A mapping drone's pod needs a floor that carries the battery and the camera mounts and ties the frames together. 300 a year.

Distances run back from the front frame's front face, on the pod's centreline.
- Six frames, each 3 mm thick, carry the floor on level sills. Their front faces are at 0, 90.5, 226, 356, 400.5 and 441.5 mm.
- The first two frames have slots 121 mm wide for the floor. The last frame's opening is only about 115 mm wide at that level.
- The battery, 146 mm wide and 5.1 kg, slides in from the front and rests on the floor back to 221 mm.
- Four camera mounts with M4 studs, 4 mm long, stand at 282 and 392 mm, 48 mm either side. They carry 3 kg.
- The camera looks down through a 72 mm port centred at 337 mm.
- Landing shock is 3 g. The pod can get damp.

At 3 g the battery presses with 150 N, and each camera mount with 22 N. A flat plate does this, so I have it routed from 3 mm phenolic laminate, which takes up less water than plywood. A laser would char the laminate and give off phenol and formaldehyde.

The plate is 120 mm wide, to pass the 121 mm slots, and 444.5 mm long, to reach all six frames. Its last 35 mm taper to 100 mm for the narrower rear opening.

Two 84 mm square openings under the battery leave borders 18 mm wide for it to slide on. The longest free span is 132 mm, between the second and third frames. Half the battery's load spread along one border gives about 28 MPa there, which the laminate carries easily.

A 78 mm hole clears the camera's port by 3 mm all round. With two smaller openings, the cut-outs remove over two fifths of the area. The four mount holes are tapped M4 straight into the plate.

CAD program (build123d, mm):

```python
"""Pod floor. y runs forward, with the front frame's front face at y = 137; z = 0 is the underside."""

from build123d import *

PLATE = 3
FEET = (45, -265)
FRAME_Y = (137, -89, -219, -304.5, *(y + PLATE / 2 for y in FEET))  # front faces; the last two stand on the feet
FLOOR_HALF = 60
PORT_Y = -200
PORT_D = 72
DAMPERS = (96, 110)
SUBTRACT = Mode.SUBTRACT


def corners(w, h, at=(0, 0)):
    return [(at[0] + i * w / 2, at[1] + j * h / 2) for i in (-1, 1) for j in (-1, 1)]


DAMPER_SPOTS = corners(*DAMPERS, (0, PORT_Y))

front, rear = FRAME_Y[0], FRAME_Y[3] - PLATE
with BuildPart() as floor:
    with BuildSketch():
        side = [(FLOOR_HALF, front), (FLOOR_HALF, rear + 35), (FLOOR_HALF - 10, rear)]
        Polygon(*[(-x, y) for x, y in side], *side[::-1], align=None)
        with Locations((0, 80), (0, -20)):
            RectangleRounded(84, 84, 12, mode=SUBTRACT)
        with Locations((0, -122), (0, -275)):
            RectangleRounded(72, 36, 12, mode=SUBTRACT)
        with Locations((0, PORT_Y)):
            Circle(PORT_D / 2 + 3, mode=SUBTRACT)
        with Locations(*DAMPER_SPOTS):
            Circle(2, mode=SUBTRACT)
    extrude(amount=PLATE)

result = floor.part
```
